Above the circuit board of a large robot joint, a magnetic read head measures the output angle from a ring on the central cable tube. Your part holds this head true to the tube, which turns slowly.

All positions are from the joint axis, with x toward the cable port. Four posts with M3 studs stand at radius 49 mm, at 40°, 140°, 220° and 320°. A plastic bush, pressed into your part with a 17 mm seat, runs on the tube's end and does the centring. The head has two 2 mm pegs at x -15.5, y ±6.5, and two M2 screws at x -20, y ±6.

A 12 mm solenoid rises past the part at radius 32.7 mm, 120°. The larger plugs on the board have their centres from x 35 outward. The screws of another sensor, at x ±7, y -34, must be reachable from above. The housing is 109 mm inside. Loads are only handling and thin wires. 4,500 a year.

The bush centres this part, so the posts must only carry it. I make their holes 3.6 mm for M3 studs, and the plate can shift by 0.3 mm until the bush sits freely on the tube.

It is flat and lightly loaded, so I laser cut it from 1.5 mm 5052-H32 sheet. A laser edge isn't accurate enough for the sensor, so the 17 mm bush seat and the two peg holes are reamed afterwards in one jig. That ties the head to the tube's axis.

The middle is a disc of 36 mm radius, and four arms 7 mm wide run out to the posts. I cut the disc off at x 31 to free the plugs, and at y -27.5 so that a driver reaches the other sensor's screws. A 13.5 mm wide notch lets the solenoid through with 0.75 mm on each side.

The model, in FreeCAD:

```python
"""Large cover plate."""

import FreeCAD as App
import Part
from FreeCAD import Vector
from math import cos, radians, sin

SHEET = 1.5
STAR_CLEAR = (0.7, 0.5)
PIN_ANGLE = 120
PIN_STEM = 4
COIL = (12, 19)
HEAD_SCREWS, HEAD_PEGS, HEAD_PEG = [(5, -6), (5, 6)], [(0.5, -6.5), (0.5, 6.5)], (2, 1.3)  # from the edge of the magnet ring
BUSH_WALL = 1.5

r = 58
post_r, posts = 49, (40, 140, 220, 320)
tube_bearing = (15, 21, 4)
star_r, disc_r, ring_r, reader = 30, 25.5, 15, 270
cover_r, cover_flat = 36, 31

ring_bore = tube_bearing[0] - 1
bush_seat = ring_bore + 2 * BUSH_WALL
pin_r = star_r + PIN_STEM / 2 + STAR_CLEAR[0]

Z = Vector(0, 0, 1)


def polar(r, angles):
    return [(r * cos(radians(a)), r * sin(radians(a))) for a in angles]


def on_head(places):
    return [(-ring_r - x, -y) for x, y in places]


def slot(start, end, width, angle):
    """A radial slot through the sheet; start and end are the radii of its arc centres."""
    h = width / 2
    a, b = Vector(start, -h, 0), Vector(end, -h, 0)
    c, d = Vector(end, h, 0), Vector(start, h, 0)
    outline = Part.Wire([
        Part.LineSegment(a, b).toShape(),
        Part.Arc(b, Vector(end + h, 0, 0), c).toShape(),
        Part.LineSegment(c, d).toShape(),
        Part.Arc(d, Vector(start - h, 0, 0), a).toShape(),
    ])
    return Part.Face(outline).extrude(Vector(0, 0, SHEET)).rotated(Vector(), Z, angle)


def flat(distance, angle):
    """Everything beyond a straight edge at this distance from the axis."""
    box = Part.makeBox(r, 2 * r, SHEET + 2, Vector(distance, -r, -1))
    return box.rotated(Vector(), Z, angle)


def holes(places, d):
    return [Part.makeCylinder(d / 2, SHEET + 2, Vector(x, y, -1)) for x, y in places]


def cover_plate_holes():
    """Reamed in one jig: the bush's seat, and the holes for the encoder head's pegs."""
    return holes([(0, 0)], bush_seat) + holes(on_head(HEAD_PEGS), HEAD_PEG[0])


plate = Part.makeCylinder(cover_r, SHEET)
plate = plate.cut(flat(cover_flat, 0)).cut(flat(disc_r + 2, reader))
plate = plate.multiFuse([slot(0, post_r, 7, a) for a in posts]).removeSplitter()
plate = plate.cut(slot(pin_r, pin_r + 10, COIL[0] + 1.5, PIN_ANGLE))

for hole in holes(polar(post_r, posts), 3.6) + holes(on_head(HEAD_SCREWS), 2.4) + cover_plate_holes():
    plate = plate.cut(hole)

result = plate.removeSplitter()
Part.show(result)
```
